Children see this cover first, and the robot often falls on it. It closes the front of a 2 kg humanoid's trunk.

Datum: midway between the hip axes, on the trunk plate's front face; x sideways, y up, z forward.

- Plate edge: from (±44.9, 109.7) to (±52.6, 55) and down to (±52.6, 13). M2 threads at (±37, 105.5) and (±46.5, 17.5).
- Hip forks: turn about x ±34, y 0 with a 12 mm radius, from z 6 to 9.6 with their screws.
- Arm brackets turn 6 mm outside the plate's upper flanks.
- Receiver on the plate: 30 x 20 x 7, centred at (11, 73).
- Loudspeaker: 40 x 20 x 5, inside the cover, centred at y 36.5; it must be heard.
- Falls from standing, 20 N of weight, hard floor, indoors.
- 2,000 a year, in a light colour without painting.

ABS takes knocks, keeps its colour through the wall and flows into wells and ribs, so the cover is injection moulded with 2 mm walls and 2° of draft, or 1° on wells and ribs. The shield's steep sides pass a fall on to the tray. A hollow lowered by 2 mm, but drawn in by only 1.2 mm at the foot and nothing at the top, would thin them to about 1.3 mm. So it is drawn in by 1.4 mm at every level: where the sides are steepest, at about 68°, that leaves 2 cos 68° + 1.4 sin 68° = 2.05 mm. Gentler slopes come out up to 2.4 mm thick.

A flat tray, 12.5 mm high, follows the plate's edge. A rounded shield swells from it to 26.5 mm. It gives the loudspeaker its room and meets the floor with a broad flat face, rounded off at its edges. Blends of 1.5 mm join shield, tray and skirt.

The hip forks shape the lower end. The skirt stops at y 13.6, above their 12 mm sweep, and below that only the front wall goes on. Its inner face at z 10.5 passes the screws by 0.9 mm.

Four wells of 4.4 mm lead the screws down to a 2 mm floor on the plate, so short screws do and their heads are hidden. Six slots, 3 mm wide, let the sound out, and two low ribs locate the loudspeaker between them.

The part in CadQuery (millimetres):

```python
"""Chest shell."""

from math import radians, tan
import cadquery as cq

BOLT_HOLE = 2.4
WAIST_UP = 55
SHELL_SCREWS = [(s * x, y) for x, y in ((37, 105.5), (46.5, 17.5)) for s in (-1, 1)]
WALL, DRAFT = 2, 2
CORNER_R = WALL / 2
SHUT_OFF = 5  # the sides of notches in a rim lean so far, since the mould's halves shut on them
SHELL_SIDE = [(45, 110.3), (53.3, 56)]
CHEST_CORNER, LOBE_START, LOBE_LOW, SKIRT_END = 11.3, (25, 6.3), -11, 13.6
TRAY_H, DOME_H = 12.5, 26.5
TRAY_EDGE, DOME_BLEND = 1.5, 1.5  # radii round the tray, and at the shield's foot
DOME_FOOT = [(0, 111.5), (18, 111.5), (33, 111.5), (41, 110.5), (44.2, 102), (43.4, 84), (41.6, 66), (38.6, 46), (34.6, 27), (30, 14), (24, 4), (14.5, -7), (0, -12)]
DOME_TOP = [(0, 92), (14, 92), (27, 92), (33, 91), (36, 86), (35.4, 77), (33.6, 64), (31.2, 51), (27.6, 38), (23.6, 29), (18.5, 23), (10.5, 19.2), (0, 18)]
DOME_STEPS = [(-0.03, -0.05), (0.2, 0.27), (0.4, 0.53), (0.6, 0.77), (0.75, 0.91), (0.88, 0.98), (1, 1)]  # share of the way in, and of the height
VENTS, VENT_W = [(5.3, 20.5, 43.5), (4.2, 17.3, 35.8), (3, 15.2, 28.1)], 3  # from x, to x, y
WELL_D, WELL_WALL = 4.4, 1.1
SPEAKER, SPEAKER_UP = (40, 20, 5), 36.5
Z = cq.Vector(0, 0, 1)


def both_sides(half):
    """The corners of a symmetric outline, counter-clockwise, from those of its right half listed top down."""
    return half[::-1] + [(-x, y) for x, y in half if x]


def corners(face, *points):
    return [min(face.Vertices(), key=lambda v: (v.Center() - cq.Vector(*p)).Length) for p in points]


def chest_outline(inset):
    """The hollow's outline runs out past the skirt's lower ends."""
    side = [*SHELL_SIDE, (SHELL_SIDE[1][0], CHEST_CORNER - 1.5 * inset)]
    outline = (
        cq.Workplane("XY")
        .polyline([LOBE_START, *both_sides(side), (-LOBE_START[0], LOBE_START[1])])
        .threePointArc((0, LOBE_LOW), LOBE_START)
        .close()
    )
    if inset:
        outline = outline.offset2D(-inset, "intersection")
    face = cq.Face.makeFromWires(outline.val())
    face = face.fillet2D(3 - inset / 2, corners(face, *both_sides(side[::2])))
    face = face.fillet2D(20 - inset, corners(face, *both_sides(side[1:2])))
    return face.fillet2D(CORNER_R + inset, corners(face, *both_sides([LOBE_START])))


def dome_contours(inset):
    """Level outlines of the shield that swells from the chest, each lowered by the inset and drawn in by 0.7 of it, which keeps the wall on the steep sides."""
    foot, top = ([cq.Vector(*p) for p in both_sides(half)] for half in (DOME_FOOT, DOME_TOP))
    run = [0.0]
    for a, b in zip(foot, foot[1:] + foot[:1]):
        run.append(run[-1] + (b - a).Length)
    contours, rise = [], DOME_H - TRAY_H
    for way, height in DOME_STEPS:
        brow = way * abs(way)  # the upper edge rises steeply and rolls over
        ring = [cq.Vector(a.x + (b.x - a.x) * way, a.y + (b.y - a.y) * (brow if a.y > b.y else way)) for a, b in zip(foot, top)]
        inward = [Z.cross(b - a).normalized() for a, b in zip(ring[-1:] + ring, ring[1:] + ring[:1])]
        level = Z * (TRAY_H + rise * height - inset)
        points = [p + n * (inset * 0.7) + level for p, n in zip(ring, inward)]
        contours.append(cq.Wire.assembleEdges([cq.Edge.makeSpline(points, periodic=True, parameters=run)]))
    return contours


def chest_body(inset):
    """A flat tray with the shield blended into it, both trimmed to the chest's outline and rounded into the skirt."""
    dome = cq.Workplane(obj=cq.Solid.makeLoft(dome_contours(inset)))
    trim = cq.Workplane(obj=cq.Solid.extrudeLinear(chest_outline(inset), Z * (DOME_H + 1), DRAFT))
    return (
        cq.Workplane("XY")
        .box(300, 300, TRAY_H - inset, centered=(True, True, False))
        .union(dome)
        .faces("|Z")
        .sort(lambda face: face.Center().z)[1]
        .edges("not %LINE")
        .fillet(DOME_BLEND + inset)
        .intersect(trim)
        .faces()
        .filter(lambda face: face.BoundingBox().zmin < 1)
        .edges()
        .filter(lambda edge: edge.BoundingBox().zmin > 1)
        .fillet(CORNER_R if inset else TRAY_EDGE)
    )


def chest_room():
    """The hollow of the chest, round its screw wells and the loudspeaker's ribs"""
    r = WELL_D / 2 + WELL_WALL
    wells = cq.Workplane("XY").pushPoints([(x, y) for x, y in SHELL_SCREWS if y < WAIST_UP]).circle(r)
    for x, y in SHELL_SCREWS:
        if y > WAIST_UP:
            wells = (
                wells.moveTo(x - r, y + WELL_D)
                .lineTo(x - r, y)
                .threePointArc((x, y - r), (x + r, y))
                .lineTo(x + r, y + WELL_D)
                .close()
            )
    ribs = (
        cq.Workplane("XY", origin=(0, 0, DOME_H - WALL - 2.5))
        .pushPoints([(0, SPEAKER_UP + s * (SPEAKER[1] / 2 + 0.8)) for s in (1, -1)])
        .rect(14, 1.2)
        .extrude(3, taper=-1)
    )
    return chest_body(WALL).cut(wells.extrude(DOME_H, taper=-1)).cut(ribs)


def chest_holes():
    bolts = cq.Workplane("XY").pushPoints(SHELL_SCREWS).circle(BOLT_HOLE / 2).extrude(WALL)
    wells = (
        cq.Workplane("XY", origin=(0, 0, WALL))
        .pushPoints(SHELL_SCREWS)
        .circle(WELL_D / 2)
        .extrude(DOME_H - WALL, taper=-1)
    )
    holes = bolts.union(wells)
    for start, end, y in VENTS:
        holes = holes.union(
            cq.Workplane("XY", origin=(0, 0, DOME_H - WALL - 0.5))
            .pushPoints([(s * (start + end) / 2, y) for s in (1, -1)])
            .slot2D(end - start, VENT_W)
            .extrude(WALL + 1)
        )
    return holes


def chest_notches(out=1):
    """The skirt stops above the hip brackets. The cut runs so far out past the shell."""
    high = TRAY_H - WALL
    root = (SKIRT_END - high * tan(radians(SHUT_OFF)), high)
    return (
        cq.Workplane("YZ")
        .polyline([(LOBE_LOW - out, 0), (SKIRT_END, 0), root, (LOBE_LOW - out, high)])
        .close()
        .extrude(SHELL_SIDE[1][0] + out, both=True)
    )


result = chest_body(0).cut(chest_room()).cut(chest_notches()).cut(chest_holes())
```
